Two upright sheet walls of an autosampler's base need tying together at their free ends, and the same part carries what stands there. Dimensions are from the base's origin at floor level: x along the walls, y across them, z up.

- The walls' inner faces are at y = -42.1 and 40.5. Each has two 3.6 mm holes at x = 100.5, z = 31 and 38.5, reached only from outside.
- Carry a 9.5 mm pillar at (107, -21), standing at z = 48.4 and held by an M4 screw from below.
- Hang a slotted sensor, 6 mm high, under z = 46.5, on M2 screws at x = 96.5, y = -28.5 and -12.5.
- Pass a 6 mm cable in a grommet for a 9 mm hole at (111.5, 0), and leave two wire bundles room to cross above.
- A drum 42 mm across turns about x = 66, z = 37. A pin in it, at y = -20.5, sweeps a 26 mm radius.
- 400 a year, without press tools.

All the mounting points lie on one level, with a wall at each end, so this is a flat ledge with a tab bent down at both ends. I laser-cut it from 1.9 mm galvanised sheet and bend it on a brake, which needs no tool of its own.

The tabs lie against the walls' inner faces. Nobody can hold a nut in there, so each tab has two 4.2 mm holes for M3 self-clinching nuts, and the screws come from outside. The ledge is 13.5 mm wide along the wires and widens to x = 122 round the pillar and the grommet.

A third flange, 24 mm long, turns down along the inner edge to z = 38 and stiffens the ledge. Its face at x = 92.5 stays 5.5 mm off the drum. Relief notches beside it keep the bend from tearing the sheet. The sensor's M2 threads are cut straight into the ledge.

The part in CadQuery (millimetres):

```python
"""Side bracket."""

import math
import cadquery as cq

X, Y, Z = cq.Vector(1, 0, 0), cq.Vector(0, 1, 0), cq.Vector(0, 0, 1)
CLEARANCE = {2: 2.4, 2.5: 2.9, 3: 3.4, 4: 4.5}
CLINCH = {3: (4.2, 6.3, 1.5), 4: (5.4, 7.9, 2)}  # self-clinching nuts: hole, body, height
CHASSIS_T, CHASSIS_R = 1.9, 2.0  # sheet, inside bend radius
RELIEF_W, RELIEF_DEEP = 2.5, 1.5
LIFT_LENGTH = 28
MOTOR_Z = LIFT_LENGTH + 1  # the lift motor's face: it hangs clear of the floor
HOUSING_T = 17.5
DECK_Z = MOTOR_Z + HOUSING_T
DECK_TOP = DECK_Z + CHASSIS_T
FRONT_Y, REAR_Y = -44, 40.5  # the front wall's outer face, the rear wall's inner face
APRON_Z = 26
PILLARS = [(107, -21), (2.5, 45)]
LEDGE_X = (92.5, 106)
RIB_Y, RIB_Z = (-6, 18), 38
TAB_SCREW_X, TAB_SCREW_Z = 100.5, (31, 38.5)
GREY_BUSH_AT = (111.5, 0)
GREY_BUSH_D = 9
CAM_Y = -41.5
INDEX_Y = 21
INDEX_SENSOR_X = 96.5
INDEX_SENSOR_HOLES = 16


def outline(corners):
    """A sketch through corners (u, v) or (u, v, radius)."""
    points = [c[:2] for c in corners]
    shape = cq.Sketch().polygon(points + points[:1])
    for u, v, radius in (c for c in corners if len(c) > 2):
        shape = shape.reset().vertices(cq.selectors.NearestToPointSelector((u, v, 0))).fillet(radius)
    return shape.reset()


def fold(centre, first, second, along, t, r):
    """A 90 degree bend about centre, from the side `first` to the side `second`, as long as `along`."""
    normal = first.cross(second)
    mid = math.sqrt(0.5)
    return (
        cq.Workplane(cq.Plane(origin=centre, xDir=first, normal=normal))
        .moveTo(r, 0)
        .lineTo(r + t, 0)
        .threePointArc(((r + t) * mid, (r + t) * mid), (0, r + t))
        .lineTo(0, r)
        .threePointArc((r * mid, r * mid), (r, 0))
        .close()
        .extrude(along.dot(normal))
    )


FRONT_IN = FRONT_Y + CHASSIS_T
WALL_TOP = DECK_Z - CHASSIS_R
INDEX_SENSOR_SCREWS = [(INDEX_SENSOR_X, CAM_Y + INDEX_Y + side * INDEX_SENSOR_HOLES / 2) for side in (-1, 1)]
TAB_NUTS = [(TAB_SCREW_X, z) for z in TAB_SCREW_Z]

inner, outer = LEDGE_X
near, far = FRONT_IN + CHASSIS_T + CHASSIS_R, REAR_Y - CHASSIS_T - CHASSIS_R
rib = inner + CHASSIS_T + CHASSIS_R
relief = rib + RELIEF_DEEP
ledge = [
    (inner, near), (outer, near), (outer, near + 2), (110, near + 2, 4), (122, -22, 6), (119, 7.5, 5), (outer, 7.5, 2), (outer, far), (inner, far),
    (inner, RIB_Y[1] + RELIEF_W), (relief, RIB_Y[1] + RELIEF_W, 1), (relief, RIB_Y[1], 1), (rib, RIB_Y[1]),
    (rib, RIB_Y[0]), (relief, RIB_Y[0], 1), (relief, RIB_Y[0] - RELIEF_W, 1), (inner, RIB_Y[0] - RELIEF_W),
]
tab = [(inner, WALL_TOP), (inner, APRON_Z, 2), (outer, APRON_Z, 2), (outer, WALL_TOP)]
rib_wall = [(RIB_Y[0], WALL_TOP), (RIB_Y[0], RIB_Z, 1), (RIB_Y[1], RIB_Z, 1), (RIB_Y[1], WALL_TOP)]

bracket = cq.Workplane("XY", origin=(0, 0, DECK_Z)).placeSketch(outline(ledge)).extrude(CHASSIS_T)
for y, face, way in ((near, FRONT_IN, -Y), (far, REAR_Y, Y)):
    bracket = bracket.union(fold((inner, y, WALL_TOP), Z, way, X * (outer - inner), CHASSIS_T, CHASSIS_R))
    bracket = bracket.union(
        cq.Workplane("XZ", origin=(0, face, 0)).placeSketch(outline(tab)).extrude(way.y * CHASSIS_T)
    )
bracket = bracket.union(fold((rib, RIB_Y[0], WALL_TOP), Z, -X, Y * (RIB_Y[1] - RIB_Y[0]), CHASSIS_T, CHASSIS_R))
bracket = bracket.union(
    cq.Workplane("YZ", origin=(inner, 0, 0)).placeSketch(outline(rib_wall)).extrude(CHASSIS_T)
)

deck = cq.Workplane("XY", origin=(0, 0, DECK_TOP))
for points, d in (([PILLARS[0]], CLEARANCE[4]), ([GREY_BUSH_AT], GREY_BUSH_D), (INDEX_SENSOR_SCREWS, 2)):
    bracket = bracket.copyWorkplane(deck).pushPoints(points).circle(d / 2).cutBlind(-CHASSIS_T)

# the nuts' holes, through both tabs
bracket = (
    bracket.copyWorkplane(cq.Workplane("XZ", origin=(0, REAR_Y, 0)))
    .pushPoints(TAB_NUTS)
    .circle(CLINCH[3][0] / 2)
    .cutBlind(REAR_Y - FRONT_IN)
)

result = bracket
```
